- The top covering of a drone's right outer wing, and the bed for its solar cells.
- Datum: s outboard along the panel from its inner break, y aft from the nose, mm.
- The panel runs from s = 3 to 1,545.
- Upper surface: arcs 4/40°, 28/24°, 85/13.5°, 400/18.8°, 1550 (radius/turn) from the nose.
- Leading-edge shell ends at y = 31, and a lap of 10 on it is wanted.
- Ribs every 64. Trailing edge strip from y = 295 to 305, inboard only.
- From s = 639 outward an aileron takes over; the fixed wing ends there at y = 164.5, on a 2 mm hinge strip.
- The aileron hangs on a 14 mm hinge tape, stuck on top of this sheet from y = 158 to its edge.
- Seventeen cells, 136 g together, are bonded on top: a front row along the whole panel and five behind it inboard.
- Suction about 0.5 kPa at 20 m/s.
- 2 a year.

Area makes weight here, so the sheet is only 0.1 mm polyester. Between ribs 64 mm apart it carries suction in tension, and the bonded cells stiffen it. Thinner film would do for the air alone but would be a poor bed for brittle cells.

It is a single sheet 1,542 mm long. It starts at y = 21, which gives the 10 mm lap on the shell, and runs to the trailing edge at y = 305. From s = 639 outward everything behind y = 164.5 is cut away, so the edge lies on the hinge strip and leaves the aileron free.

No other openings are cut, because a hole in thin film starts tears. A sharp inner corner would start one too, so the cut-out's, at s = 639 and y = 164.5, has a radius of 2 mm; that still leaves 1 mm to the aileron.

The laser cuts it flat. It needs no forming: at the tightest radius under it, 85 mm, bending strains it by only 0.06%, so it is laid on the ribs by hand, and its spring is far too weak to bend the cells.

CAD program (build123d, mm):

```python
"""Right upper skin. It lies along -x: the brief's station s is at x = -s. In the aerofoil's functions, s is the distance round the section instead."""

import math
from collections import namedtuple
from build123d import *

CHORD = 305
WING_UPPER = [(4, 40), (28, 24), (85, 13.5), (400, 18.8), (1550, 5.45)]  # radius and turn of each arc, from the nose
WING_LOWER = [(4, 52), (16, 25), (130, 10), (500, 5.2)]
CELL_PITCH = 128
JOINT_X, KINK_X = 7 * CELL_PITCH, 10 * CELL_PITCH
KINK_HALF, TIP_S = 3, 1545  # stations s run along a raised panel from its kink
STUB = KINK_X - KINK_HALF - JOINT_X
RAISED = TIP_S - KINK_HALF
RIB_PITCH, RIB_T, PLY_T = 64, 2, 3
SHELL_Y = 31
SKIN_Y, FILM_Y = 21, 12  # the shell lies flush in a rebate of the ribs; the upper skin and the lower film lap it from here
SCARF = 20  # length of the glue joint between a rib and its trailing edge
SHELL_T, SKIN_T, FILM_T, TAPE_T = 0.3, 0.1, 0.05, 0.08
JOINT_TAPE_W, HINGE_TAPE_W = 19, 14
SPAR_Y = 90
SPAR_Z = 8
REAR_DUCT = (125, 9, 18)
JOINER_X = JOINT_X - 75  # how far it reaches into the centre spar
PINS = [(40, 4.5), (225, 5.8)]  # y, z of the locating pins
LOCK_AT = 11
SADDLE_PLUG = (20, 16, 6)
BOLT_D = 5
BOLT_HEAD = 10.5
BOLTS = [(19, 7, 25), (165, 15, 30)]  # y, height of the seat, length
RAIL_X = (505, 549)
RAIL_W = 6
RAIL_Y = (SHELL_Y + 0.5, 272)
PAYLOAD_PLUG, PAYLOAD_RIB, PAYLOAD_Y = (12, 7, 6), 9 * RIB_PITCH, 211  # the sensor pod's supply: a socket beside the rails, taped over when flown clean
PITOT_X = -468
STATIC_X = -492
PRESSURE_RIB = -7 * RIB_PITCH
SENSOR_BAY_W, SENSOR_BAY_Y = 52, (33.5, 78)
THERMOMETER_X = 48
TRACKER_X = 6.5 * RIB_PITCH  # the centre panel's tracker bay
SOLAR_LEADS_Y, SOLAR_LEADS_IN = (150, 182), 24  # the strings' terminals, from a panel's end
COVER_LAP = 2.5  # each cover is taped over its opening
HINGE_Y = 165
HINGE_GAP = 1
AILERON_BEVEL = 18
SPLIT_S, SPLIT_GAP = 5 * CELL_PITCH, 2
CUT_OUT_R = 2  # a sharp inner corner would start a tear in the film
AILERON = TIP_S - SPLIT_S - SPLIT_GAP / 2
SERVO_S = 20 * RIB_PITCH
SERVO_AT = (123.5, 5)
SERVO_OFFSET = 9.5
LUG_L = 49
SERVO_BAY_Y = (102.5, 161)  # open underneath, outboard of the servo's rib
ARM_Z = 14.5
HORN_T = 2
AILERON_HORN = ([(177.8, -6.4), (176, 16.5), (200, 16.5), (200, -5.5)], (167, -19))  # root, eye
BATTERY_L = 65.3
IN_SERIES = 6
LINK_T = 0.6
TAB_T = 0.2
SPACER_WEB = 2
CELLS_L = IN_SERIES * (BATTERY_L + LINK_T) - LINK_T
STRING_PITCH = CELLS_L + 2 * TAB_T + SPACER_WEB  # the jig's pitch; with shorter cells a string only enters its cups less far
STRINGS = {"Centre": 4, "Outer": 3}
STICK_SOCKET_L = 8
STICK_L = {name: STICK_SOCKET_L + SPACER_WEB + strings * STRING_PITCH for name, strings in STRINGS.items()}
DOCK_L, DOCK_GAP = 16, 1  # a dock is bonded in the spar, just clear of the joiner or the elbow
DOCK_X = JOINER_X - DOCK_GAP - DOCK_L
PAD_T, PAD_SQUEEZE = 6, 2  # the foam pad is drawn free; its stop squeezes it, and so holds the stick on its plug
CENTRE_STOP_L = 12
STOP_SCREW_ANGLE = 55
STOP_SCREW_X, STOP_WINDOW = DOCK_X - (STICK_L["Centre"] + PAD_T - PAD_SQUEEZE + CENTRE_STOP_L / 2), (8, 14)
BAY_Y = (128, 227)
CARRIER_T = 2.4
BAY_W = RIB_PITCH - RIB_T - 2 * CARRIER_T
FIN_CHORD = 291
FIN_ARCS = [(4, 50), (26, 32), (600, 5.4), (250, 6.5)]
FIN_ROOT = 11
FIN_TOP = 343
TAIL_FILM_T = 0.03
COVER_Y, COVER_H = (15, 72), (70.5, 114.5)  # to pass the rudder servo
RUDDER_Y = 193
RUDDER_BEVEL = 27
RUDDER_SLANT = 9
RUDDER_SERVO, ELEVATOR_SERVO = (91, 33.5, 0), (277, 100, 9.5)  # height, y, offset to the right
RUDDER_HORN = ([(203.5, -6.6), (201, 3), (222, 3), (222, -5)], (193, -20))
RADIO_BAY = ((20, 68), (30, 61.5))
TAIL_CHORD, TAIL_ARCS = 285, [(2.5, 50), (20, 24), (110, 12), (450, 6.85)]
TAIL_RIBS, TAIL_PITCH = 24, 44
TAIL_SPAN = (TAIL_RIBS - 1) * TAIL_PITCH + RIB_T
TAIL_SHELL_Y, TAIL_LIP_Y, TAIL_LAP = 84, 22, 10  # the leading edge shell ends on top and underneath, and the films lap it
TAIL_SPAR_Y = 78
PIVOT_DROP = 21
CRADLE_W = 20
ELEVATOR_HORN = ([(117, -8.8), (117, 4), (141, 4), (141, -7.6)], (129, -PIVOT_DROP))


def sin(degrees):
    return math.sin(math.radians(degrees))


def cos(degrees):
    return math.cos(math.radians(degrees))


def tan(degrees):
    return math.tan(math.radians(degrees))


def solve(function, low, high):
    """Where a function that changes sign between low and high is zero."""
    rising = function(high) > function(low)
    for _ in range(50):
        middle = (low + high) / 2
        low, high = (low, middle) if (function(middle) > 0) == rising else (middle, high)
    return middle


class Aerofoil:
    """A section of tangent arcs that run out straight. s is measured round it from the nose, positive over the top."""

    def __init__(self, upper, lower):
        self.arcs = {1: upper, -1: lower}

    def point(self, s, out=0):
        side, y, z, heading, left = 1 if s >= 0 else -1, 0, 0, 90, abs(s)
        for radius, turn in self.arcs[side]:
            turn = min(turn, math.degrees(left / radius))
            y += radius * (sin(heading) - sin(heading - turn))
            z += radius * (cos(heading - turn) - cos(heading))
            heading, left = heading - turn, left - radius * math.radians(turn)
        return y + left * cos(heading) - out * sin(heading), side * (z + left * sin(heading) + out * cos(heading))

    def s(self, y, side=1):
        return side * solve(lambda s: self.point(side * s)[0] - y, 0, 400)

    def at(self, y, side=1, out=0):
        return self.point(self.s(y, side), out)

    def aftward(self, side):
        """The direction in which one side runs out."""
        slope = 90 - sum(turn for _, turn in self.arcs[side])
        return Vector(0, cos(slope), side * sin(slope))

    def stretches(self, s0, s1):
        """Start, end and radius (None where it is straight) of each stretch between s0 and s1."""
        whole = []
        for side, arcs in self.arcs.items():
            s = arcs[0][0] * math.radians(arcs[0][1])
            for radius, turn in arcs[1:]:
                whole.append((*sorted((side * s, side * (s := s + radius * math.radians(turn)))), radius))
            whole.append((*sorted((side * s, side * 400)), None))
        whole.append((max(b for a, b, _ in whole if b < 0), min(a for a, b, _ in whole if a > 0), self.arcs[1][0][0]))
        return sorted((max(a, s0), min(b, s1), radius) for a, b, radius in whole if min(b, s1) - max(a, s0) > 1e-6)

    def edges(self, s0, s1, out=0):
        return [
            Edge.make_three_point_arc(*(self.point(s, out) for s in (a, (a + b) / 2, b))) if radius else Edge.make_line(self.point(a, out), self.point(b, out))
            for a, b, radius in self.stretches(s0, s1)
        ]

    def band(self, s0, s1, inner, outer):
        """The section of a skin that lies on the aerofoil."""
        ends = [Edge.make_line(self.point(s, inner), self.point(s, outer)) for s in (s0, s1)]
        return upright(self.edges(s0, s1, inner) + self.edges(s0, s1, outer) + ends)

    def face(self, front, rear, bevel=0, scarf=0):
        """The aerofoil between two stations; a bevel lays the front edge back underneath, and a scarf undercuts the rear edge."""
        lower_front, lower_rear = self.bevelled(front, bevel), rear - scarf
        ends = [Edge.make_line(self.at(rear), self.at(lower_rear, -1))]
        if not front:
            return upright(self.edges(self.s(lower_rear, -1), self.s(rear)) + ends)
        ends.append(Edge.make_line(self.at(front), self.at(lower_front, -1)))
        return upright(self.edges(self.s(front), self.s(rear)) + self.edges(self.s(lower_rear, -1), self.s(lower_front, -1)) + ends)

    def hollow(self, front, rear, rim):
        """The room inside a rim, between two stations."""
        (a, b), (c, d) = (sorted(self.s(y, side) for y in (front, rear)) for side in (1, -1))
        ends = [Edge.make_line(self.point(s, -rim), self.point(t, -rim)) for s, t in ((a, d), (b, c))]
        return upright(self.edges(a, b, -rim) + self.edges(c, d, -rim) + ends)

    def bevelled(self, y, bevel):
        """Where a face that starts on top at y and leans back by bevel meets the underside."""
        return solve(lambda low: low - y - (self.at(y)[1] - self.at(low, -1)[1]) * tan(bevel), y - 1, y + 30) if bevel else y

    def corners(self, front, rear, bevel=0):
        """The section of a strip that fills the aerofoil between two stations."""
        return [self.at(front), self.at(self.bevelled(front, bevel), -1), self.at(self.bevelled(rear, bevel), -1), self.at(rear)]

    def trailing(self, front, chord):
        """The section of a trailing edge, scarfed to the ribs."""
        return [self.at(front), self.at(front - SCARF, -1), self.at(chord, -1), self.at(chord)]

    def nose(self, rear, out=0):
        """The section of a nose strip: six corners inside the aerofoil."""
        stations = (rear, 0.3 * rear, 0.03 * rear)
        return [self.at(y, 1, out) for y in stations] + [self.at(y, -1, out) for y in stations[::-1]]

    def rebate(self, top, under, depth):
        """The room of a leading edge shell that lies flush, and of all that is outside it."""
        return self.band(self.s(under, -1), self.s(top), -depth, 1)


def upright(edges):
    """The face inside a ring of edges, looking along +z."""
    face = Face(Wire(edges))
    return face if face.normal_at().Z > 0 else -face


WING = Aerofoil(WING_UPPER, WING_LOWER)
FIN = Aerofoil(FIN_ARCS, FIN_ARCS)  # its top is the fin's left side, and its x points down
TAIL = Aerofoil(TAIL_ARCS, TAIL_ARCS)
Skin = namedtuple("Skin", "foil s0 s1 thickness x0 x1 windows holes out slant", defaults=((), (), 0, 0))


def covering(skin):
    """A thin sheet on an aerofoil. Windows are (x0, x1, s0, s1) and holes (x, s, d); a slant trims its x0 end."""
    foil, inner, outer = skin.foil, skin.out, skin.out + skin.thickness
    with BuildPart() as piece:
        extrude(Plane.YZ.offset(skin.x0) * foil.band(skin.s0, skin.s1, inner, outer), amount=skin.x1 - skin.x0)
        for x0, x1, s0, s1 in skin.windows:
            extrude(Plane.YZ.offset(x0) * foil.band(s0, s1, inner - 1, outer + 1), amount=x1 - x0, mode=Mode.SUBTRACT)
        for x, s, d in skin.holes:
            middle, above = Vector(x, *foil.point(s)), Vector(x, *foil.point(s, 1))
            with Locations(Plane(middle, z_dir=above - middle)):
                Cylinder(d / 2, 4, mode=Mode.SUBTRACT)
        if skin.slant:
            split(bisect_by=Plane((skin.x0, RUDDER_Y, 0), z_dir=(cos(skin.slant), -sin(skin.slant), 0)))
    return piece.part


FIXED_Y, AILERON_Y = HINGE_Y - HINGE_GAP / 2, HINGE_Y + HINGE_GAP / 2
FIXED_S, AILERON_S = SPLIT_S - SPLIT_GAP / 2, SPLIT_S + SPLIT_GAP / 2
FIN_END_Y, RUDDER_FRONT_Y = RUDDER_Y - HINGE_GAP / 2, RUDDER_Y + HINGE_GAP / 2
RUDDER_SPAR_TOP = FIN_TOP - 2
PROBES_X = (PITOT_X, STATIC_X, THERMOMETER_X)


def across(length):
    return -length / 2, length / 2


def shell(length, **cuts):
    return Skin(WING, WING.s(SHELL_Y, -1), WING.s(SHELL_Y), SHELL_T, *across(length), out=-SHELL_T, **cuts)


def upper_skin(x0, x1, front=SKIN_Y, **cuts):
    return Skin(WING, WING.s(front), WING.s(CHORD), SKIN_T, x0, x1, **cuts)


def lower_film(x0, x1, front=FILM_Y, **cuts):
    return Skin(WING, WING.s(CHORD, -1), WING.s(front, -1), FILM_T, x0, x1, **cuts)


def window(foil, x, width, front, rear, side=-1):
    return (x - width / 2, x + width / 2, *sorted((foil.s(front, side), foil.s(rear, side))))


def horn_window(foil, x, horn, front):
    root, _ = horn
    return window(foil, x, HORN_T + 1, front - 1, root[-1][0] + 1)


def lead_holes(*ends):
    return [(x, WING.s(y), 5) for x in ends for y in SOLAR_LEADS_Y]


def cover(foil, opening, thickness, out, **cuts):
    x0, x1, s0, s1 = (end + way * COVER_LAP for end, way in zip(opening, (-1, 1, -1, 1)))
    return Skin(foil, s0, s1, thickness, x0, x1, out=out, **cuts)


ARM_S = SERVO_S + PLY_T / 2 + ARM_Z
RUDDER_ARM_H = RUDDER_SERVO[0] - ARM_Z
ELEVATOR_ARM_X = -ELEVATOR_SERVO[2] - ARM_Z
LOCK_X = JOINT_X - PLY_T - LOCK_AT
AILERON_LOW_Y = WING.bevelled(AILERON_Y, AILERON_BEVEL)
RUDDER_RIGHT_Y = FIN.bevelled(RUDDER_FRONT_Y, RUDDER_BEVEL)
FIN_SPAN = (-FIN_TOP, -FIN_ROOT)
FIN_BAY = window(FIN, -sum(COVER_H) / 2, COVER_H[1] - COVER_H[0] - 2 * COVER_LAP, COVER_Y[0] + COVER_LAP, COVER_Y[1] - COVER_LAP, 1)
SERVO_BAY = window(WING, SERVO_S + RIB_PITCH / 2, RIB_PITCH - 2 * COVER_LAP, *SERVO_BAY_Y)
RADIO_OPENING = window(FIN, -sum(RADIO_BAY[1]) / 2, RADIO_BAY[1][1] - RADIO_BAY[1][0], *RADIO_BAY[0])
SENSOR_BAY = window(WING, PRESSURE_RIB - RIB_T / 2 - SENSOR_BAY_W / 2, SENSOR_BAY_W, *SENSOR_BAY_Y)
STOP_SCREW_Y = solve(lambda y: SPAR_Z - (y - SPAR_Y) / tan(STOP_SCREW_ANGLE) - WING.at(y, -1)[1], SPAR_Y, HINGE_Y)
STOP_OPENING = window(WING, STOP_SCREW_X, STOP_WINDOW[0], *(STOP_SCREW_Y + y for y in across(STOP_WINDOW[1])))
PAYLOAD_X = PAYLOAD_RIB - (RIB_T + PAYLOAD_PLUG[1]) / 2
PAYLOAD_OPENING = window(WING, PAYLOAD_X, PAYLOAD_PLUG[1] + 1, *(PAYLOAD_Y + y for y in across(PAYLOAD_PLUG[0] + 1)))
BAY_VENTS = [(x, WING.s(y, -1), 4) for x in (-12, 0, 12) for y in (BAY_Y[0] + 25, BAY_Y[1] - 8)]
CENTRE_LEADS_X, STUB_LEADS_X = JOINT_X - SOLAR_LEADS_IN, STUB / 2 - SOLAR_LEADS_IN
SKINS = {
    "Centre leading edge": shell(
        2 * JOINT_X,
        windows=[(x - 2, x + 2, -2, 2) for x in PROBES_X],
        holes=[(0, WING.s(BOLTS[0][0]), BOLT_HEAD + 1), (0, WING.s(BOLTS[0][0], -1), BOLT_D + 1.5)],
    ),
    "Stub leading edge": shell(STUB),
    "Outer leading edge": shell(RAISED),
    "Centre upper skin": upper_skin(
        *across(2 * JOINT_X),
        windows=[window(WING, 0, BOLT_HEAD + 1, SKIN_Y - 1, BOLTS[0][0] + BOLT_HEAD / 2 + 0.5, 1)],
        holes=[(0, WING.s(BOLTS[1][0]), BOLT_HEAD + 0.5), *lead_holes(CENTRE_LEADS_X)],
    ),
    "Stub upper skin": upper_skin(*across(STUB), holes=lead_holes(STUB_LEADS_X, -STUB_LEADS_X)),  # for either side: cells cover the spare holes
    "Outer upper skin": upper_skin(KINK_HALF, TIP_S),  # make_outer_upper_skin cuts it out for the aileron
    "Aileron upper skin": upper_skin(*across(AILERON), AILERON_Y),
    "Centre film": lower_film(
        *across(2 * JOINT_X),
        windows=[
            *(window(WING, x, RAIL_W + 0.4, RAIL_Y[0] - 0.3, RAIL_Y[1] + 0.3) for x in RAIL_X), SENSOR_BAY, STOP_OPENING, PAYLOAD_OPENING, window(WING, TRACKER_X, BAY_W, *BAY_Y),
            window(WING, 0, SADDLE_PLUG[0] + 2, REAR_DUCT[0] - SADDLE_PLUG[1] / 2 - 1, REAR_DUCT[0] + SADDLE_PLUG[1] / 2 + 1),
        ],
        holes=[*((0, WING.s(y, -1), BOLT_D + 1.5) for y, _, _ in BOLTS), *((side * LOCK_X, WING.s(y, -1), 5) for side in (1, -1) for y, _ in PINS)],
    ),
    "Stub film": lower_film(*across(STUB), windows=[window(WING, 0, BAY_W, *BAY_Y)]),

    "Tracker cover": cover(WING, window(WING, 0, BAY_W, *BAY_Y), SHELL_T, FILM_T, holes=BAY_VENTS),
    "Sensor cover": cover(WING, SENSOR_BAY, SHELL_T, FILM_T),
    "Screw patch": cover(WING, STOP_OPENING, TAPE_T, FILM_T),
    "Socket patch": cover(WING, PAYLOAD_OPENING, TAPE_T, FILM_T),
    "Outer film": lower_film(KINK_HALF, TIP_S, windows=[(FIXED_S, TIP_S + 1, WING.s(CHORD + 1, -1), WING.s(FIXED_Y, -1)), SERVO_BAY]),
    "Wing servo cover": cover(WING, SERVO_BAY, SHELL_T, FILM_T, windows=[window(WING, ARM_S, 9, SERVO_AT[0] - 19, SERVO_AT[0] + 24)]),
    "Aileron film": lower_film(AILERON_S, TIP_S, AILERON_LOW_Y, windows=[horn_window(WING, ARM_S, AILERON_HORN, AILERON_LOW_Y)]),
    "Fin left film": Skin(FIN, 0, FIN.s(FIN_END_Y), TAIL_FILM_T, *FIN_SPAN, windows=[FIN_BAY]),
    "Fin right film": Skin(
        FIN, FIN.s(FIN_END_Y, -1), 0, TAIL_FILM_T, *FIN_SPAN,
        windows=[
            RADIO_OPENING, window(FIN, -RUDDER_ARM_H, 6, RUDDER_SERVO[1] - 13, RUDDER_SERVO[1] + 13),
            window(FIN, SERVO_OFFSET - ELEVATOR_SERVO[0], LUG_L + 2, ELEVATOR_SERVO[1] - 9, ELEVATOR_SERVO[1] + 9),
        ],
    ),
    "Fin cover": cover(FIN, FIN_BAY, SHELL_T, TAIL_FILM_T),
    "Radio cover": cover(FIN, RADIO_OPENING, SHELL_T, TAIL_FILM_T),
    "Rudder left film": Skin(FIN, FIN.s(RUDDER_FRONT_Y), FIN.s(FIN_CHORD), TAIL_FILM_T, *FIN_SPAN, slant=RUDDER_SLANT),
    "Rudder right film": Skin(
        FIN, FIN.s(FIN_CHORD, -1), FIN.s(RUDDER_RIGHT_Y, -1), TAIL_FILM_T, *FIN_SPAN,
        windows=[horn_window(FIN, -RUDDER_ARM_H, RUDDER_HORN, RUDDER_RIGHT_Y)], slant=RUDDER_SLANT,
    ),
    "Tail leading edge": Skin(TAIL, TAIL.s(TAIL_LIP_Y, -1), TAIL.s(TAIL_SHELL_Y), SKIN_T, *across(TAIL_SPAN), out=-SKIN_T),
    "Tail upper film": Skin(TAIL, TAIL.s(TAIL_SHELL_Y - TAIL_LAP), TAIL.s(TAIL_CHORD), TAIL_FILM_T, *across(TAIL_SPAN)),
    "Tail lower film": Skin(
        TAIL, TAIL.s(TAIL_CHORD, -1), TAIL.s(TAIL_LIP_Y - TAIL_LAP, -1), TAIL_FILM_T, *across(TAIL_SPAN),
        windows=[window(TAIL, 0, CRADLE_W + 2, TAIL_SPAR_Y - 10, TAIL_SPAR_Y + 10), horn_window(TAIL, ELEVATOR_ARM_X, ELEVATOR_HORN, ELEVATOR_HORN[0][0][0])],
    ),
    "Joint tape": Skin(WING, WING.s(CHORD, -1), WING.s(SKIN_Y - 0.5), TAPE_T, *across(JOINT_TAPE_W), out=FILM_T),
    "Aileron hinge tape": Skin(WING, *(WING.s(HINGE_Y + y) for y in across(HINGE_TAPE_W)), TAPE_T, *across(AILERON), out=SKIN_T),
    "Rudder hinge tape": Skin(FIN, *(FIN.s(RUDDER_Y + y) for y in across(HINGE_TAPE_W)), TAPE_T, -RUDDER_SPAR_TOP, -FIN_ROOT, out=TAIL_FILM_T),
}


def make_skin(name):
    return covering(SKINS[name])


def point(frame, *xyz):
    return (frame * Pos(*xyz)).position


def heading(frame, way):
    return point(frame, way) - frame.position


def make_outer_upper_skin():
    """Cut out in plan for the aileron; only the cut-out's rounded inner corner lies on the sheet."""
    with BuildSketch() as cut_out:
        with Locations((FIXED_S, FIXED_Y)):
            RectangleRounded(TIP_S, CHORD, CUT_OUT_R, align=(Align.MIN, Align.MIN))
    with BuildPart() as piece:
        add(make_skin("Outer upper skin"))
        extrude(cut_out.sketch, amount=40, both=True, mode=Mode.SUBTRACT)
    return piece.part


result = mirror(make_outer_upper_skin(), about=Plane.YZ)
```
